This is the rear half of a palletizing robot's upper arm. Origin: elbow axis, in the arm's middle; x toward the wrist, y across, z up.

- Elbow: two taper roller bearings, 70 x 125 x 41, and 100 x 130 x 12 seals, between fork faces at y = ±105.
- Drive link: its eye, y = -142 to -52, hangs on a pin of 70 mm at x = -458, z = 40. It pulls 108 kN at full reach and 180 kN at the drive's peak, centred on y = -97. Both pull backward, 10° below the arm's line.
- Forearm: bolted on at x = 290, on a face from y = -100 to 100 and z = -8 to 197. It brings 10 kN m, bending downward.
- Stops, 40 across, press from below at (274, 76, -8) and (-281, -122, 1).
- A 30 mm cable bundle comes up between the fork's prongs, just ahead of the elbow, and goes on into the forearm. Fitters must reach it.

We build 60 a year, for indoor use.

The piece is a lever: the link pulls its tail down, and the forearm hangs on its front. At full reach the link pulls mostly backward, on a line 119 mm above the elbow, which gives 108 x 0.119 = 12.9 kN m. A hollow box gives the most stiffness for its mass and takes the cables inside. It is a cored sand casting in ductile iron, with 13 mm walls.

The tail ends in two lugs, 34 mm thick, placed evenly about the link's line of pull so that each takes half. The far lug has 30 mm of bore left behind its cap's recess, so the peak gives 90,000 / (70 x 30) = 43 MPa.

The elbow hub is 200 mm wide, which leaves 5 mm to each prong. Its bearing seats lie as far apart as the seals allow.

The front flange is 32 mm thick. The load opens it at the top, so five M12 screws sit there and four below. With 172 mm between the rows, each top screw sees about 12 kN. Two dowels fix the line.

Cables enter through an opening in the floor. A side hatch lets a hand reach their clip.

The model, in CadQuery:

```python
"""Elbow housing."""

import math
import cadquery as cq

LOWER_ARM = 1250
TAIL = (-458, 40)  # tail pin from the elbow
BETWEEN_STOPS = (28, 172)
ARM_Y = 100
TAIL_Y, TAIL_SLOT_Y = (-179, -15), (-145, -49)
LINK = dict(land=70, mouth=95, boss=124, cap_circle=107, cap_screw=6, head_circle=100, head_screw=8)
ELBOW = dict(outer=125, width=41, waist=110, mouth=130, seal=12, boss=170)
CAP_SPIGOT = 3
PRESS = 0.05
LEAD_IN = 1
BUFFER_L = 28
JOINT_X = 290
JOINT_Z = (-8, 197)
HATCH, HATCH_SIZE, HATCH_Y = (162, 95), (140, 125), -103
PITCH = {3: 0.5, 4: 0.7, 5: 0.8, 6: 1, 8: 1.25, 10: 1.5, 12: 1.75, 16: 2, 20: 2.5, 24: 3}
CLEAR = {3: 3.4, 4: 4.5, 6: 6.6, 8: 9, 10: 11, 12: 13.5, 16: 17.5, 20: 22, 24: 26}
DRAFT = 1.5


def near(x, z, y):
    return cq.Location((x, y, z), (90, 0, 0))


def far(x, z, y):
    return cq.Location((x, y, z), (-90, 0, 0))


def fore(y, z, x):
    return cq.Location((x, y, z), (0, 90, 0))


def aft(y, z, x):
    return cq.Location((x, y, z), (0, -90, 0))


def polar(r, angle):
    return r * math.cos(math.radians(angle)), r * math.sin(math.radians(angle))


def ring(place, circle, count, start=0):
    return [place * cq.Location((*polar(circle / 2, start + 360 * k / count), 0)) for k in range(count)]


def corners(place, w, h):
    return [place * cq.Location((i * w / 2, j * h / 2, 0)) for i in (-1, 1) for j in (-1, 1)]


def outline(plane, *points):
    """A closed line on a workplane through corners (u, v) or (u, v, radius); the first corner is sharp."""
    spots = [cq.Vector(p[0], p[1], 0) for p in points]
    line = plane.moveTo(*points[0])
    for k, p in enumerate(points[1:], 1):
        if len(p) == 2:
            line = line.lineTo(*p)
            continue
        here, r = spots[k], p[2]
        a, b = (spots[k - 1] - here).normalized(), (spots[(k + 1) % len(spots)] - here).normalized()
        half = math.acos(a.dot(b)) / 2
        start, end = here + a * (r / math.tan(half)), here + b * (r / math.tan(half))
        mid = here + (a + b).normalized() * (r / math.sin(half) - r)
        line = line.lineTo(start.x, start.y).threePointArc((mid.x, mid.y), (end.x, end.y))
    return line.close()


def boss(x, z, d, y0, y1, edge=2):
    """A round boss along y."""
    return cq.Workplane("XZ", origin=(x, y1, z)).circle(d / 2).extrude(y1 - y0).edges("%CIRCLE").fillet(edge)


def even(rows, step):
    """Rows at even steps on curves that pass through the given ones and never overshoot them."""
    rates = [[(v - u) / (b[0] - a[0]) for u, v in zip(a, b)] for a, b in zip(rows, rows[1:])]
    slopes = [rates[0], *([2 * p * q / (p + q) if p * q > 0 else 0 for p, q in zip(a, b)] for a, b in zip(rates, rates[1:])), rates[-1]]
    count, out = round((rows[-1][0] - rows[0][0]) / step), []
    for i in range(count + 1):
        s = rows[0][0] + (rows[-1][0] - rows[0][0]) * i / count
        k = max(j for j in range(len(rows) - 1) if rows[j][0] <= s + 1e-9)
        h = rows[k + 1][0] - rows[k][0]
        t = (s - rows[k][0]) / h
        out.append([(1 + 2 * t) * (1 - t) ** 2 * a + t * (1 - t) ** 2 * h * p + t * t * (3 - 2 * t) * b + t * t * (t - 1) * h * q
                    for a, b, p, q in zip(rows[k], rows[k + 1], slopes[k], slopes[k + 1])])
    return out


def limb(rows, corner, wall=0, span=None, step=40):
    """A smooth box girder through rows (x, y0, y1, z0, z1), drafted both ways from its middle.
    With wall and span it is the room inside."""
    wires = []
    for s, y0, y1, a, b in even(rows, step):
        if span and not span[0] <= s <= span[1]:
            continue
        y0, y1, a, b, r = y0 + wall, y1 - wall, a + wall, b - wall, max(corner - wall, 6)
        y, lean = (y0 + y1) / 2, math.tan(math.radians(DRAFT)) * (y1 - y0) / 2
        plane = cq.Workplane("YZ", origin=(s, 0, 0))
        wires.append(outline(plane, (y, a), (y1, a + lean, r), (y1, b - lean, r), (y, b), (y0, b - lean, r), (y0, a + lean, r)).val())
    return cq.Solid.makeLoft(wires)


def holes(places, *steps, lead_in=0):
    """Round tools with steps (diameter, depth), going down from their places."""
    points, top = [(0, 0)], 0
    for d, deep in steps:
        points += [(d / 2, -top), (d / 2, -deep)]
        top = deep
    if lead_in:
        r = steps[0][0] / 2
        points[1:2] = [(r + lead_in, 0), (r, -lead_in)]
    tool = cq.Workplane("XZ").polyline([*points, (0, -top)]).close().revolve(360, (0, 0, 0), (0, 1, 0)).val()
    return cq.Compound.makeCompound([tool.moved(place) for place in places])


def tapped(places, m, deep):
    return holes(places, (m, deep), (round(m - PITCH[m], 1), deep + 3 * PITCH[m]))


def seat(place, *steps):
    return holes([place], *steps, lead_in=LEAD_IN)


OPENED = cq.Location((0, 0, LOWER_ARM), (0, 90 - BETWEEN_STOPS[1], 0))
BUFFER = aft(-122, 972, -12)
HOUSING_ROWS = [(-450, -175, -19, -12, 96), (-380, -175, -19, 14, 122), (-300, -166, -8, 28, 157), (-200, -130, 52, 36, 186), (-120, -100, 92, 24, 195), (-60, -97, 97, 8, 196), (270, -97, 97, 8, 196)]
JOINT_SCREWS = [fore(y, 179, JOINT_X) for y in (-76, -38, 0, 38, 76)] + [fore(y, 7, JOINT_X) for y in (-76, -25, 25, 76)]
JOINT_DOWELS = [fore(y, 92, JOINT_X) for y in (-80, 80)]
HATCH_PLACE = near(*HATCH, HATCH_Y)
HATCH_CLIP = near(190, 116, 52)
ELBOW_NIPPLE = cq.Location((0, 0, 0), (0, -215, 0)) * fore(0, 0, ELBOW["boss"] / 2)


def elbow_housing_casting():
    w, h = HATCH_SIZE
    hatch_pad = cq.Workplane("XZ", origin=(HATCH[0], HATCH_Y + 14, HATCH[1])).rect(w + 12, h + 12).extrude(14).edges("|Y").fillet(28)
    accessory_pad = (
        cq.Workplane("XZ", origin=(36, -90, 117.5)).rect(68, 55).extrude(12)
        .edges("|Y").fillet(5)
        .faces("<Y").edges().fillet(2)
    )
    buffer_pad = (
        cq.Workplane("XY").rect(48, 40).extrude(44)
        .edges("|Z").fillet(6)
        .faces("<Z").edges().fillet(3)
    )
    clip_pad = cq.Workplane("XZ", origin=(190, 90, 104)).rect(24, 48).extrude(38).edges("|Y").fillet(5)
    joint_flange = (
        cq.Workplane("YZ", origin=(JOINT_X - 32, 0, sum(JOINT_Z) / 2))
        .rect(2 * ARM_Y, JOINT_Z[1] - JOINT_Z[0]).extrude(32)
        .edges("|X").fillet(14)
    )
    joint_window = cq.Workplane("YZ", origin=(JOINT_X - 60, 0, 92)).rect(124, 100).extrude(140).edges("|X").fillet(16)
    tail_slot = outline(
        cq.Workplane("XZ", origin=(0, TAIL_SLOT_Y[1], 0)),
        (-560, -60), (-352, -60), (-376, 60, 60), (-400, 160), (-560, 160),
    ).extrude(TAIL_SLOT_Y[1] - TAIL_SLOT_Y[0])
    hatch_opening = cq.Workplane("XZ", origin=(HATCH[0], HATCH_Y + 30, HATCH[1])).rect(w - 40, h - 40).extrude(35).edges("|Y").fillet(24)
    harness_opening = cq.Workplane("XY", origin=(156.5, 0, -5)).rect(117, 110).extrude(40).edges("|Z").fillet(20)

    return (
        cq.Workplane(obj=limb(HOUSING_ROWS, 18, step=30))
        .union(hatch_pad)
        .union(accessory_pad)
        .union(buffer_pad.val().moved(OPENED.inverse * BUFFER * cq.Location((0, 0, BUFFER_L))))  # meets the buffer
        .cut(limb(HOUSING_ROWS, 18, 13, (-335, 270), step=30))
        .union(clip_pad)
        .union(joint_flange)
        .cut(joint_window)
        .union(boss(0, 0, ELBOW["boss"], -ARM_Y, ARM_Y))
        .union(boss(*TAIL, LINK["boss"], *TAIL_Y))
        .cut(tail_slot)
        .cut(hatch_opening)
        .cut(harness_opening)  # the harness comes in here
    )


housing = elbow_housing_casting()

# both seats of the elbow's bearings with the waist between them
for mouth in (near(0, 0, -ARM_Y), far(0, 0, ARM_Y)):
    housing = housing.cut(seat(
        mouth,
        (ELBOW["mouth"], ELBOW["seal"]),
        (ELBOW["outer"] - PRESS, ELBOW["seal"] + 2 + ELBOW["width"]),
        (ELBOW["waist"], ARM_Y + 1),
    ))

# pin seat and sleeve seat of the tail
pin_mouth, sleeve_mouth = near(*TAIL, TAIL_Y[0]), far(*TAIL, TAIL_Y[1])
housing = (
    housing
    .cut(seat(pin_mouth, (LINK["land"], TAIL_SLOT_Y[0] - TAIL_Y[0] + 1)))
    .cut(tapped(ring(pin_mouth, LINK["head_circle"], 4, 45), LINK["head_screw"], 2 * LINK["head_screw"] + 2))
    .cut(seat(sleeve_mouth, (LINK["mouth"], CAP_SPIGOT + 1), (LINK["land"], TAIL_Y[1] - TAIL_SLOT_Y[1] + 1)))
    .cut(tapped(ring(sleeve_mouth, LINK["cap_circle"], 4, 45), LINK["cap_screw"], 2.5 * LINK["cap_screw"]))
)

# cover screws, cable clip, grease nipple and accessory holes
housing = (
    housing
    .cut(tapped(corners(HATCH_PLACE, HATCH_SIZE[0] - 30, HATCH_SIZE[1] - 30), 6, 11))
    .cut(tapped([HATCH_CLIP], 6, 10))
    .cut(holes([ELBOW_NIPPLE], (6, 9), (5, 32)))
    .cut(tapped([near(x, 138, -102) for x in (14, 28)], 6, 10))
)
for x, z, m in ((-43, 112, 8), (-26, 125, 6)):
    housing = housing.cut(holes([near(x, z, HOUSING_ROWS[-1][1])], (m, 14)))

# forearm screws, dowels and the holes by which the casting is screwed to the machine's table
housing = (
    housing
    .cut(tapped(JOINT_SCREWS, 12, 23))
    .cut(holes(JOINT_DOWELS, (10, 16)))
    .cut(holes([near(x, z, -170) for x, z in ((-270, 100), (-40, 160), (50, 132), (246, 40), (246, 165))], (CLEAR[6], 280)))
)

result = housing
```
